- Carries and drives a front wheel of a toy dog. Datum: the leg's seam, z outward along the axle.
- Leg: greased plastic bores of 3.16 mm, widening 0.6° a side toward the seam, from z −9.7 (closed end) to −6.3 and from z 4.2 to 9.6.
- Drive gear: 3 mm wide, between z −6 and −3, bore 2.92; it must not slip.
- Wheel hub: back at z 9.8, bore 2.92 mm, 8 mm deep; pressed on for good.
- A child may pull or push the wheel along the axle with 90 N. The leg's outer bearing can take the pull on its inner end, at z 4.2.
- Running: 120 rpm, 0.04 N m at most, about 1.4 N of weight.
- 200,000 a year.

At 200,000 a year a stepped pin is a job for cold heading: the collar is upset from the wire instead of turning a thicker bar down. C10C is soft enough for that. Strength is no issue, as 0.04 N m in 3 mm makes 16 × 40/(π × 27) = 7.5 MPa.

The axle is 27.1 mm long, from z −9.5 to 17.6. That leaves 0.2 mm at both ends, so the press fit never bottoms. Gear and hub sit on the plain 3 mm diameter with 0.08 mm of interference; whether that grip lasts is to be tested.

The collar is 4 mm across, from z 3 to 4, with 0.2 mm play to the outer bearing. It keeps the wheel on: 90 N on its narrow ring is about 22 MPa on the plastic. Its inner side is a short cone.

Both ends are chamfered, to start them in the bores.

The part in build123d (millimetres):

```python
"""Front axle."""

from build123d import *

PAW_Z = {"front": 9.2, "rear": 7.4}
WHEEL_GAP = 0.6
AXLE_D = 3
AXLE_GRIP = 7.8
AXLE_FROM = {"front": -9.5, "rear": -6.4}
COLLAR_Z = 3


def turned(points):
    """A body of revolution about z from its half section (r, z)."""
    return Solid.revolve(Face(Wire.make_polygon([(r, 0, z) for r, z in points])), 360, Axis.Z)


def axle_profile(leg):
    """Half section of an axle in its leg: it runs in both shells, with a collar under the outer bearing."""
    r, start, end = AXLE_D / 2, AXLE_FROM[leg], PAW_Z[leg] + WHEEL_GAP + AXLE_GRIP
    return [(0, start), (r - 0.3, start), (r, start + 0.5), (r, COLLAR_Z - 0.3), (r + 0.5, COLLAR_Z), (r + 0.5, COLLAR_Z + 1), (r, COLLAR_Z + 1), (r, end - 0.5), (r - 0.3, end), (0, end)]


with BuildPart() as axle:
    add(turned(axle_profile("front")))

result = axle.part
```
